Six of these hold up the removable floor of a walker's control console, 1,200 a year. Each stands square between the steel top sheet, 2 mm thick, and the floor sheet, 1.5 mm thick. The clear distance between the sheets is 46.5 mm. The upper end is welded to the underside of the top sheet. At the lower end an M4 × 10 screw comes up through the floor and is undone whenever the electronics are serviced. The floor carries a circuit board and the cable sockets, and a cable may be tugged with about 100 N.

The length is fixed at 46.5 mm, so the choices are the diameter and the thread. A 10 mm round bar leaves 3 mm of steel round an M4 thread and gives the weld a ring large enough to keep the post square on thin sheet. The load of 100 N is small for either.

S235 bright bar welds readily to the steel top and already has a clean outside. The post is cut off, faced to length and tapped at one end in the lathe.

The M4 × 10 screw reaches 8.5 mm past the floor sheet. The thread is 10 mm deep, so the screw clamps before it bottoms, and the drilled hole goes to 14 mm to give the tap room. The other end stays solid for welding. A tapped steel post also survives repeated opening better than a thread in the 1.5 mm floor would.

CAD program (CadQuery, mm):

```python
"""Floor post."""

import cadquery as cq

SKIN = 1.5  # cover sheets
CONSOLE_T = 2
CONSOLE_H = 50
FLOOR_W = -CONSOLE_H + SKIN
FLOOR_POST_D = 10

FLOOR_POST_L, FLOOR_TAP_DEEP, FLOOR_DRILL_DEEP = -FLOOR_W - CONSOLE_T, 10, 14

result = (
    cq.Workplane("XY")
    .circle(FLOOR_POST_D / 2)
    .extrude(FLOOR_POST_L)
    .cut(cq.Workplane("XY").circle(4 / 2).extrude(FLOOR_TAP_DEEP))
    .cut(cq.Workplane("XY").circle(3.3 / 2).extrude(FLOOR_DRILL_DEEP))
)
```
